A rocker with two sliding contacts tilts in this yoke, and the yoke turns in the post below it. Heights are from the rocker's pivot axis.

- Pivot: a slotted spring pin, 3 x 10 mm, held in the yoke.
- Rocker: its hub is 6 mm wide, 8 mm long and reaches 3 mm below the axis. Over the yoke it leaves a recess 5.8 mm high. Stop its tilt at about 6° each way.
- Post: top at -8, bore 6.2 mm, with a ledge facing down at -28.5 and a chamber 7.8 mm wide below it to -32.3. A notch 4.5 mm wide and 2.7 mm deep crosses its top; use it to limit turning to about 6°.
- Loads: 20 N sideways, 34.3 mm above the axis; 40 N upward pull when contacts are changed.
- Fitted by hand without tools. Indoors, insulating.
- 30,000 a year.

Hand fitting without tools points to a snap stem, so the yoke is one PA6-GF30 moulding.

The stem is 6 mm in diameter. A side knock bends it with 20 x 42.3 = 850 N·mm at the post's top; on 20.5 mm³, allowing for its core hole, that is 41 MPa. A 2.2 mm split, 12.5 mm long, makes two prongs with barbs of 0.45 mm. Entering the bore they close by 0.35 mm each, a strain of about 1 %. They catch 0.3 mm below the ledge.

Above, two rounded ears of 5 mm radius stand 6.4 mm apart round the hub and grip the pin in 3 mm holes. The floor between them lies 3.4 mm below the axis, so the hub's corners touch it at 6°. A 3.5 mm key under the shoulder limits turning in the notch.

It is moulded on its side with a slide between the ears, and the thick middle is cored out.

The model, in CadQuery:

```python
"""Yoke."""

import cadquery as cq

DRAFT = 1  # degrees, on moulded walls; bearing bores have none
PLAY, END_PLAY = 0.2, 0.3  # running fits of mouldings; room where two moulded sizes add up
WEB = 2
SLEEVE_D = 10
POST_TO = 18
KEY_W = 3.5
KEY_H = 2.2
YOKE_W, YOKE_H, EAR_R, SHOULDER_X, SHOULDER_Z, FORK_Z = 10, 8, 5, 7, -1, -3.4
YOKE_STEM, SPLIT_W, SPLIT_L, BARB, BARB_H, LEDGE_Z = 6, 2.2, 12.5, 0.45, 2.4, -2.5
POCKET_W, POCKET_Z, CORE_D, CORE_Z = 5, -6, 2.6, -16
ROLL_PIN_D = 3
HUB_W = 6


def both_sides(half):
    return half + [(-u, v) for u, v in half[::-1]]


def snap_stem(d, top, length, split_w, split_l):
    """A split stem that hangs from top, with a barb on each prong below its length."""
    end = top - length
    barb = (
        cq.Workplane("XZ")
        .polyline([(0, end), (0, end - BARB_H), (d / 2 - BARB, end - BARB_H), (d / 2 + BARB, end - 0.5), (d / 2 + BARB, end)])
        .close()
        .revolve(360, (0, 0), (0, 1))
        .intersect(cq.Workplane(origin=(0, 0, end)).box(2 * d, d / 2, 4 * BARB_H))
    )
    post = cq.Workplane(origin=(0, 0, end)).circle(d / 2).extrude(length)
    split = (
        cq.Workplane("XZ", origin=(0, 0, end - BARB_H))
        .slot2D(2 * split_l, split_w, 90)
        .extrude(d, both=True, taper=-DRAFT)
    )
    return post.union(barb).cut(split)


stem = snap_stem(YOKE_STEM, -YOKE_H + 1, POST_TO - LEDGE_Z + END_PLAY + 1, SPLIT_W, SPLIT_L)
half = [(SLEEVE_D / 2, -YOKE_H), (SHOULDER_X, FORK_Z - WEB), (SHOULDER_X, SHOULDER_Z)]

shoulders = cq.Workplane("XZ").polyline(both_sides(half)).close().extrude(YOKE_W / 2, both=True, taper=DRAFT)
ears = cq.Workplane("XZ").circle(EAR_R).extrude(YOKE_W / 2, both=True, taper=DRAFT)
key = (
    cq.Workplane("XZ", origin=(0, 0, -YOKE_H))
    .rect(KEY_W, 2 * KEY_H)
    .extrude(YOKE_W / 2, both=True, taper=DRAFT)
)
fork = (  # its floor stops the rocker
    cq.Workplane(origin=(0, 0, FORK_Z))
    .rect(4 * SHOULDER_X, HUB_W + 2 * PLAY)
    .extrude(2 * EAR_R, taper=-DRAFT)
)
pocket = (  # cored out over the stem
    cq.Workplane()
    .placeSketch(cq.Sketch().rect(POCKET_W, POCKET_W).vertices().fillet(1))
    .extrude(POCKET_Z, taper=DRAFT)
)
roll_pin = cq.Workplane("XZ").circle(ROLL_PIN_D / 2).extrude(YOKE_W, both=True)
core = cq.Workplane().circle(CORE_D / 2).extrude(CORE_Z, taper=DRAFT)

result = (
    shoulders.union(ears)
    .union(key)
    .cut(fork)
    .cut(pocket)
    .cut(roll_pin)
    .union(stem)
    .cut(core)
)
```
